This part joins a swivel caster to an office chair and carries the caster's two fixed ball races. Heights count from the chair's flat face, up into the chair.

- Chair socket: 11.1 mm bore, 22.2 mm deep, chamfered mouth, flat face 20 mm across.
- A loose spring ring of 1.4 mm wire, 11.5 mm across when free, grips the socket. This part must carry it near the upper end and let it close to the bore.
- Two races lie face to face, 3.0 mm thick together, with 8.2 mm holes. Their upper face is at -3.2 mm and is flat to 18.5 mm across; their lower face is flat to 11.9 mm across, inside a pocket 14.9 mm wide.
- The races must be clamped for life and never adjusted.
- Load: 623 N upward, 23 mm off the axis; 22 N downward when the chair is lifted.
- Indoor use; 1,000,000 a year.

The offset load bends the part with 623 x 23 = 14.3 N·m. At 11 mm diameter that is at most 110 MPa at the chair's face, which cold-headed C10C steel bears.

Heading from wire gives the shank, the 17 mm collar and the 8 mm tail in one piece with little waste. The collar is 3.2 mm thick and covers most of the races' flat, which keeps the upper race's overhang short. The tail is riveted to an 11 mm head, 2.2 mm high, which suits a joint that is never opened and fits the 11.9 mm flat.

The ring's groove is turned, since heading dies cannot release an undercut. It is 2 mm wide, with an 8.2 mm floor: in the socket the ring's bore is 11.1 - 2.8 = 8.3 mm, so it just closes. The groove starts 15 mm up, where the socket has taken most of the bending. The tip tapers over 1.8 mm to find the socket. Zinc plating keeps off rust.

The model, in FreeCAD:

```python
"""Stem. Origin on the collar's top; the sizes of the tail's head give the stem before or after riveting."""

from math import radians, tan
import FreeCAD as App
import Part
from FreeCAD import Vector

RACE_T = 1.5
CAP_GAP = 1.3  # from the top of the caster's fork up to where the two races meet
STEM_D, STEM_L = 11, 22  # for the 7/16 x 7/8 inch chair socket
TIP_L, TIP_TAPER, TIP_FILLET = 1.8, 35, 0.8
GROOVE_D, GROOVE_W, GROOVE_Z = 8.2, 2, 15  # just deep enough for the ring to close flush, so that it cannot hang out far enough to hook
COLLAR_Z = 6  # from the top of the fork up to the collar's top, where the chair rests
COLLAR_D, COLLAR_H, COLLAR_FILLET = 17, COLLAR_Z - CAP_GAP - RACE_T, 0.5
TAIL_D, TAIL_HEAD_D, TAIL_HEAD_H, TAIL_FILLET = 8, 11, 2.2, 1  # riveted kingpin
EDGE = 0.3  # lead-ins and broken edges
head_d = TAIL_HEAD_D
head_h = TAIL_HEAD_H

r, stack = STEM_D / 2, 2 * RACE_T
grip = -COLLAR_H - stack


def circles(shape):
    return [e for e in shape.Edges if isinstance(e.Curve, Part.Circle)]


collar = Part.makeCylinder(COLLAR_D / 2, COLLAR_H, Vector(0, 0, -COLLAR_H))
collar = collar.makeFillet(COLLAR_FILLET, circles(collar))

# stem with its ring groove and tapered tip
profile = Part.makePolygon([
    Vector(x, 0, z)
    for x, z in [
        (0, 0),
        (r, 0),
        (r, GROOVE_Z),
        (GROOVE_D / 2, GROOVE_Z),
        (GROOVE_D / 2, GROOVE_Z + GROOVE_W),
        (r - EDGE, GROOVE_Z + GROOVE_W),
        (r, GROOVE_Z + GROOVE_W + EDGE),
        (r, STEM_L - TIP_L),
        (r - TIP_L * tan(radians(TIP_TAPER)), STEM_L),
        (0, STEM_L),
        (0, 0),
    ]
])
stem = Part.Face(profile).revolve(Vector(0, 0, 0), Vector(0, 0, 1), 360)
stem = stem.makeFillet(
    TIP_FILLET,
    [e for e in circles(stem) if e.Curve.Center.z > STEM_L - TIP_L - 0.1],
)

# fillet at the stem's root, on the collar's top
stem = stem.fuse(collar)
stem = stem.makeFillet(
    EDGE,
    [e for e in circles(stem) if abs(e.Curve.Center.z) < 0.1 and e.Curve.Radius < r + 1],
)

tail = Part.makeCylinder(TAIL_D / 2, stack, Vector(0, 0, grip))
head = Part.makeCylinder(head_d / 2, head_h, Vector(0, 0, grip - head_h))
head = head.makeFillet(
    TAIL_FILLET,
    [e for e in circles(head) if e.Curve.Center.z < grip - head_h + 0.1],
)

result = stem.fuse(tail).fuse(head)
Part.show(result)
```
